This hook keeps a centrifuge's lid shut while the rotor turns, also without power. Neither a 55 N pull from the lid nor a knock may open it.

Datum: its pivot, a 5.95 mm pin, seen from the front; x right, z up.

- Striker: 3 mm thick, centred on x 0. It drops from above and must push the hook aside. Its eye is 7 mm wide, with its lower edge at z 39 when shut.
- Stop for the closed position: a 4.2 mm post at (4.4, 26).
- Solenoid plunger: 48 g, with a 4 mm cross pin at (50, 0). It pulls down 5.3 mm with 12 N; a spring returns it.
- Switch lever: its tip at (52, 9) must be held up there when the hook is home.
- Hand release: a cord running straight down at x 74.

The deck is 54 mm above the pivot, the case's sides 117 mm away. Dry, greased; 2,000 a year.

The catching face lies right over the pivot, so a pull on the lid has no lever to turn the hook. The nose reaches 3.5 mm across the striker. Six degrees of swing, the solenoid's stroke, takes it out with about 0.6 mm to spare. The nose's sloping top lets the falling striker push it aside.

Against knocks, a 47 mm disc on the tail balances the other side. Its 34 g x 82 mm = 2,800 g mm, with the tail's own weight, answers the plunger's 48 x 50 = 2,400 and the arm.

It is one flat piece of 2.5 mm C45 steel, laser-cut, then hardened because nose and striker rub at every closing, and blackened. The upright is 9.5 mm wide; the pull stresses it by 55 x 11.25 / 37.6 + 55 / 23.8 = 19 MPa.

The plunger's pin runs in a slot of 5.6 x 4.2 mm, since the arm swings while the plunger moves straight. The cord's hole lies 74 mm out.

The model, in CadQuery:

```python
"""Lock hook. The hand presses the lid home, and the striker then bears right over the pivot, so that a pull can't turn the hook.
The disc on its tail balances arm and plunger, so that a knock can't either. Nose and pivot are greased.
Drawn flat around the pivot: y here is the brief's z, and the thickness runs along z."""

import math

import cadquery as cq

HOOK = 2.5
HOOK_BORE = 6.1
CATCH = 39
LINK_X = 50
CORD_X = 74
ARM_HALF = 4.5
HOOK_NOSE = -2
WEIGHT_AT = (-82, -8.5)
WEIGHT_D = 47

under, high = CATCH + 0.1, 2 * ARM_HALF
outline = [(0, 0), (CORD_X, 0), (CORD_X, high), (16, high), (16, under + 6), (11, under + 11.5), (5, under + 11.5),
           (HOOK_NOSE, under + 1.5), (HOOK_NOSE, under + 0.4), (HOOK_NOSE + 0.6, under), (6.5, under), (6.5, 12), (0, ARM_HALF)]
near = cq.selectors.NearestToPointSelector

hook = (
    cq.Workplane("XY")
    .polyline(outline).close()
    .extrude(HOOK / 2, both=True)
    .edges(near((16, high, 0)) + near((6.5, under, 0)) + near((16, under + 6, 0)))
    .fillet(2)
)

pivot = cq.Workplane("XY").circle(8).extrude(HOOK / 2, both=True)
tail = (
    cq.Workplane("XY")
    .pushPoints([(WEIGHT_AT[0] / 2, WEIGHT_AT[1] / 2)])
    .slot2D(math.hypot(*WEIGHT_AT) + 2 * ARM_HALF, 2 * ARM_HALF, math.degrees(math.atan(WEIGHT_AT[1] / WEIGHT_AT[0])))
    .extrude(HOOK / 2, both=True)
)
weight = cq.Workplane("XY").pushPoints([WEIGHT_AT]).circle(WEIGHT_D / 2).extrude(HOOK / 2, both=True)
link = (
    cq.Workplane("XY")
    .pushPoints([(LINK_X, 0)])
    .slot2D(2 * ARM_HALF + 1.4, 2 * ARM_HALF)
    .extrude(HOOK / 2, both=True)
)
cord = cq.Workplane("XY").pushPoints([(CORD_X, ARM_HALF)]).circle(ARM_HALF).extrude(HOOK / 2, both=True)

hook = hook.union(pivot).union(tail).union(weight).union(link).union(cord)

holes = (
    cq.Workplane("XY")
    .circle(HOOK_BORE / 2)
    .pushPoints([(LINK_X, 0)]).slot2D(5.6, 4.2)
    .pushPoints([(CORD_X, ARM_HALF)]).circle(1.5)  # for the release cord
    .extrude(HOOK, both=True)
)

result = hook.cut(holes)
```
